Needed: the cover over the rear bearing of a hand-turned waffle iron. It also stops the turn at both ends and locks it while the lid is up.

Heights are from the turning axis, depths from the bearing's front face backward.
- The post below ends at axis height, 162 mm wide, from 1 to 51 mm deep, with sloping sides. M4 screws come up 56 mm each side, 24 mm deep, and reach 9 mm above the joint.
- Bearing: 35 mm cylinder, 23.5 mm long. Its foot, 66 mm wide and 4 mm high above the axis, lies 6.5 to 19.5 mm deep. Two 8 mm screw heads on it, 26 mm each side and 13 mm deep, reach 7.6 mm above the axis.
- Index plate: 23.5 mm radius, 23.9 to 26.4 mm deep, with a lug 8 mm wide reaching 32 mm out. It swings through the bottom and must stop level on either side, with 175 N on the lug.
- Raised lid: its heel, 14 mm wide, comes in from the front and above to 9 mm deep and 21.5 mm above the axis. Hold it within 3° of roll, against 65 N.
- The raised lid passes 30 mm above the axis.
- Visible, wiped wet. 8,000 a year.

The stops and the lock need fixed positions relative to the bearing, so I cast them into the cover. It is die-cast aluminium A380 with 2.5 mm walls, satin-finished, and 27 mm high, which clears the raised lid.

Two ribs hang inside, 28.5 mm each side of the axis. They end 4 mm above it, which is half the lug's width, so the lug lies level when it meets either one. Each rib is about 3 mm wide at its end. On a 2.5 mm thick index plate, 175 N gives about 23 MPa. The ribs join the roof and run back to the rear wall.

The heel's slot is cut into the top of the front edge, 15.2 mm wide at its floor and widening upward. That allows about 2° of roll and leads the heel in. The slot has its own walls, so the cover stays closed behind it.

Two 7.5 mm bosses stand on the post and take the screws from below, so no heads show.

The model, in FreeCAD:

```python
"""Rear cap.

z is the height above the table, with the turning axis at AXIS_Z; y runs backward from the middle of the iron,
with the bearing's front face at y = 142.
"""

from math import cos, radians, tan

import FreeCAD as App
import Part
from FreeCAD import Vector

WALL = 2.5
EDGE = 4
DECK_Z = 68
AXIS_Z = 179
REAR = dict(foot=100, shoulder=(79, 191), top=(65, 206), blends=(18, 6), y=(140, 195), draft=(1.5, 1))
REAR_CAP_SCREWS = [(-56, 166), (56, 166)]
HEEL = (14, 7, -32)
HEEL_PLAY = 0.6
HEEL_SLOT = (151.5, 199.7)
BLOCK_D = 35
LUG = (32, 8)
PITCH = {2.5: 0.45, 3: 0.5, 4: 0.7, 5: 0.8}


def tapped(at, size, depth):
    """The room that drill and tap take."""
    r, drilled = (size - PITCH[size]) / 2, depth + 3.5 * PITCH[size]
    x, y, z = at
    thread = Part.makeCylinder(size / 2, depth + 0.5, Vector(x, y, z - 0.5))
    drill = Part.makeCylinder(r, drilled, Vector(x, y, z))
    tip = Part.makeCone(r, 0, 0.6 * r, Vector(x, y, z + drilled))
    return thread.fuse([drill, tip])


def peg(d, z0, z1, draft, at=(0, 0)):
    """A round form, d across at z0, that narrows toward z1; a negative draft widens it."""
    h = z1 - z0
    return Part.makeCone(d / 2, d / 2 - h * tan(radians(draft)), h, Vector(*at, z0))


def block(w, d, z0, z1, draft, r, at=(0, 0)):
    """A rectangular form with corners r, w x d at z0, that narrows toward z1."""
    x, y = w / 2 - r, d / 2 - r
    corners = [(-x, -y), (x, -y), (x, y), (-x, y), (-x, -y)]
    outlines = []
    for z, radius in ((z0, r), (z1, r - abs(z1 - z0) * tan(radians(draft)))):
        core = Part.makePolygon([Vector(at[0] + cx, at[1] + cy, z) for cx, cy in corners])
        outlines.append(core.makeOffset2D(radius).Wires[0])
    return Part.makeLoft(outlines, True, True)


def tower_faces(tower, z, inset=0):
    """y of a tower's front and back at height z."""
    return [
        y + s * ((z - DECK_Z) * tan(radians(a)) + inset / cos(radians(a)))
        for y, a, s in zip(tower["y"], tower["draft"], (1, -1))
    ]


def edges_along_y(shape):
    """The edges that run from front to back, lowest first."""
    return sorted((e for e in shape.Edges if e.BoundBox.YLength > 1), key=lambda e: e.CenterOfMass.z)


def tower_form(tower, inset=0):
    """The outside of a tower with its cap, or the room inset from it, run on below the foot."""
    x, z = tower["shoulder"]
    side = [(tower["foot"] + 10 * (tower["foot"] - x) / (z - DECK_Z), DECK_Z - 10), (x, z), tower["top"]]
    top = tower["top"][1]
    low, high = tower_faces(tower, DECK_Z - 10, inset), tower_faces(tower, top, inset)
    shoulder_blend, top_blend = tower["blends"]

    points = [Vector(x, 0, z) for x, z in side + [(-x, z) for x, z in side[::-1]]]
    front = Part.makePolygon(points + points[:1])
    if inset:
        front = front.makeOffset2D(-inset, 2).Wires[0]
    form = Part.Face(front).extrude(Vector(0, 200, 0))
    form = form.makeFillet(shoulder_blend - inset, edges_along_y(form)[-4:-2])
    form = form.makeFillet(top_blend - inset, edges_along_y(form)[-2:])

    points = [Vector(-200, y, DECK_Z - 10) for y in low] + [Vector(-200, y, top) for y in high[::-1]]
    profile = Part.Face(Part.makePolygon(points + points[:1])).extrude(Vector(400, 0, 0))
    form = form.common(profile)
    faces = sorted(form.Faces, key=lambda f: f.CenterOfMass.y)
    return form.makeFillet(EDGE - inset, faces[0].Edges + faces[-1].Edges)


def heel_slot(wall=0):
    y, z = HEEL_SLOT
    return block(HEEL[0] + 2 * (HEEL_PLAY + wall), 40 + 2 * wall, z - wall, REAR["top"][1] + 1, -2, 1 + wall, (0, y - 20))


hollow = tower_form(REAR, WALL)
for s in (-1, 1):  # stops for the index plate
    hollow = hollow.cut(block(4.6, 34, AXIS_Z + 27, AXIS_Z + LUG[1] / 2, 2, 1.5, (s * (LUG[0] - 3.5), 178)))
hollow = hollow.cut(heel_slot(WALL))

block_seat = Part.makeCylinder(BLOCK_D / 2 + 0.15, 20, Vector(0, 130, AXIS_Z), Vector(0, 1, 0))
above_axis = Part.makeBox(500, 500, 100, Vector(-250, -250, AXIS_Z))

cap = tower_form(REAR).cut(hollow).cut(block_seat).cut(heel_slot()).common(above_axis)
for at in REAR_CAP_SCREWS:
    cap = cap.fuse(peg(7.5, AXIS_Z, REAR["top"][1] - 1, -1, at))  # they stand on the tower's deck
for at in REAR_CAP_SCREWS:
    cap = cap.cut(tapped((*at, AXIS_Z), 4, 10.5))

result = cap.removeSplitter()
Part.show(result)
```
